On top of a turntable's pedestal, a fixed ring covers the spindle's screws, keeps dirt from the bearing and holds the bush for an azimuth locking pin. Heights are from the floor of its recess, which is 432 mm across and 2 mm deep, with M6 threads at 162 mm radius, 12° either side of the left-right line. The shaft's 192 mm flange turns in the middle from 6 mm upwards; a fixed 184 mm collar below it rises to 5.5 mm. The hardened bush is 22 mm across and 10 mm long, 150 mm behind the axis, and takes 1.3 kN sideways. A rubber stop cushion overhangs from 7 mm up, reaching in to 212 mm radius, and the yoke turns 23 mm up. From it the locking pin's 20 mm body hangs down to 12.5 mm, at 150 mm radius. Indoor use, 30 a year.

The bush sets the thickness: 10 mm of ring supports its whole length. At 1.3 kN the pressure over 22 x 10 mm is only about 6 MPa, so 6061 is ample and keeps a 432 mm part light.

That full thickness can't run to the rim, because the stop cushion hangs 7 mm above the recess and reaches inside the ring's edge. Outside 362 mm diameter the ring therefore steps down to 6 mm, which leaves 1 mm under the cushion.

The bore is 194 mm, a gap of 1 mm round the turning flange. It overlaps the flange by 4 mm in height and seals without rubbing. The outside is 0.1 mm smaller in radius than the recess, so the ring drops in and is centred by it. Four countersunk M6 screws lie flush, because the locking pin's body passes over them only 2.5 mm above the ring. The ring is too wide for our lathe, so it is milled from plate, with the bush's hole reamed, and then painted. The hole, the underside and the lowest 2 mm of the rim are masked, since a coat of paint would spoil the bush's fit and take up the 0.1 mm in the recess.

The model, in CadQuery:

```python
"""Top ring."""

import math
import cadquery as cq

EDGE = 0.5  # lead-in on turned edges
CLEARANCE = {3: 3.4, 4: 4.5, 5: 5.8, 6: 6.6, 8: 9, 10: 11}
CONE_HEAD = 2.24  # ISO 10642 head, in thread diameters
RING_D, RING_STEP_D, RING_STEP, RING_SUNK = 432, 362, 4, 2
RING_T = RING_SUNK + 2 * RING_STEP
INDEX_R = 150
INDEX_BUSH_D = 22
FLANGE_D = 192


def polar(radius, angle):
    return radius * math.cos(math.radians(angle)), radius * math.sin(math.radians(angle))


RING_SCREWS = [polar(RING_STEP_D / 2 - 19, angle) for angle in (12, 168, 192, 348)]  # under the yoke
RING_BORE, RING_PLAY = FLANGE_D + 2, 0.1  # a gap seal round the shaft's flange
RING_SECTION = [
    (RING_BORE / 2, 0),
    (RING_D / 2 - RING_PLAY, 0),
    (RING_D / 2 - RING_PLAY, RING_T - RING_STEP - EDGE),
    (RING_D / 2 - RING_PLAY - EDGE, RING_T - RING_STEP),
    (RING_STEP_D / 2, RING_T - RING_STEP),
    (RING_STEP_D / 2, RING_T - EDGE),
    (RING_STEP_D / 2 - EDGE, RING_T),
    (RING_BORE / 2 + EDGE, RING_T),
    (RING_BORE / 2, RING_T - EDGE),
]

result = (
    cq.Workplane("XZ")
    .polyline(RING_SECTION)
    .close()
    .revolve(360, (0, 0, 0), (0, 1, 0))
    .faces(">Z")
    .workplane(origin=(0, 0, RING_T))
    .pushPoints(RING_SCREWS)
    .cskHole(CLEARANCE[6], CONE_HEAD * 6, 90)
    .faces(">Z")
    .workplane(origin=(0, 0, RING_T))
    .pushPoints([(0, INDEX_R)])
    .hole(INDEX_BUSH_D)
)
```
